Design the panel that carries the equipment in a robot's rear box, five a year. The units total about 1.4 kg; the computer gives off 40 W. All are fitted from the front. Positions are x, y from the panel's middle.

- Box: M5 screws from behind through 9 mm spacers at ±152, ±164.
- Computer, M4: 70, 131 and 70, 9.
- Satellite receiver, M4: −70, 131 and −70, 59.
- Air pump, M4: 10, −44 and 10, −146.
- Valve, M4: 85, −61.5 and 85, −128.5.
- Circuit board on press-in standoffs, 4.2 mm holes: −120 and −50, each at −35 and −85.

Behind the panel, the box's own M6 screws at x 0, y −60, 120 and 160 must stay within reach of a 4 mm hexagon key, with at most one unit taken off. The panel enters through a doorway of 352 × 406 mm.

Once the panel is in the box nobody can get a nut behind it, so every unit has to screw into the panel itself. That sets the thickness: 5 mm gives seven turns of M4 and six of M5. In 5052-H32 the same plate spreads the computer's heat.

I cut it flat at 330 × 354 mm with 6 mm corners, which passes the doorway with 11 mm to spare at each side and still holds the outer screws, 13 mm from its edges. The threads and the standoffs' holes are drilled in a jig.

Eight M4 threads take the four units and four M5 threads take the box's screws. The board's standoffs are pressed into 4.2 mm holes.

Three plain 14 mm holes lie over the box's own M6 screws. A hexagon key goes through them, so the box comes off the vehicle with the panel in place. The pump covers the lowest hole and has to come off first.

The model, in FreeCAD:

```python
"""Box panel."""

import FreeCAD as App
import Part
from FreeCAD import Vector

EAR = 6
RAIL = 40
DECK_Z = 490
RAIL_Z = DECK_Z - RAIL / 2
BOX_H = 450
BOX_TOP = 890
BOX_Z = BOX_TOP - BOX_H / 2
BOX_SCREWS = [(-130, RAIL_Z - BOX_Z), (130, RAIL_Z - BOX_Z), (0, -60)]
BRACE_SCREWS = [(0, 120), (0, 160)]
PANEL = (330, 354)
PANEL_T = 5
PANEL_SCREWS = [(sx * 152, sz * 164) for sx in (1, -1) for sz in (1, -1)]
# (w, l, h) of a bought unit with a mounting ear at each end of its length, and its spots (x, y, turn)
PANEL_UNITS = {"Vision computer": ((110, 110, 60), [(70, 70, 0)]), "Satellite receiver": ((45, 60, 22), [(-70, 95, 0)]),
               "Air pump": ((45, 90, 45), [(10, -95, 0)]), "Air valve": ((26, 55, 32), [(85, -95, 0)])}
AIR_HOLES = [(x, y) for x in (-35, 35) for y in (-25, 25)]
AIR_AT = (-85, -60)


def drill(plate, holes):
    """Cuts through holes (x, y, diameter) in a plate."""
    tools = [Part.makeCylinder(d / 2, PANEL_T + 2, Vector(x, y, -1)) for x, y, d in holes]
    return plate.cut(tools)


def ears(case):
    w, l, h = case
    return [Vector(0, side * (l / 2 + EAR), 0) for side in (1, -1)]


def unit_holes(units):
    """Tapped holes for the ears of the units on a plate."""
    holes = []
    for case, spots in units.values():
        for x, y, turn in spots:
            for ear in ears(case):
                at = Vector(x, y, 0) + App.Rotation(Vector(0, 0, 1), turn).multVec(ear)
                holes.append((at.x, at.y, 4))
    return holes


def box_panel_sheet():
    width, height = PANEL
    panel = Part.makeBox(width, height, PANEL_T, Vector(-width / 2, -height / 2, 0))
    corners = [e for e in panel.Edges if abs(e.Length - PANEL_T) < 0.001]
    panel = panel.makeFillet(6, corners)
    return drill(panel, [(x, y, 14) for x, y in BOX_SCREWS[2:] + BRACE_SCREWS])


BOX_PANEL_HOLES = [*unit_holes(PANEL_UNITS), *[(x, y, 5) for x, y in PANEL_SCREWS],
                   *[(AIR_AT[0] + x, AIR_AT[1] + y, 4.2) for x, y in AIR_HOLES]]

result = drill(box_panel_sheet(), BOX_PANEL_HOLES)
Part.show(result)
```
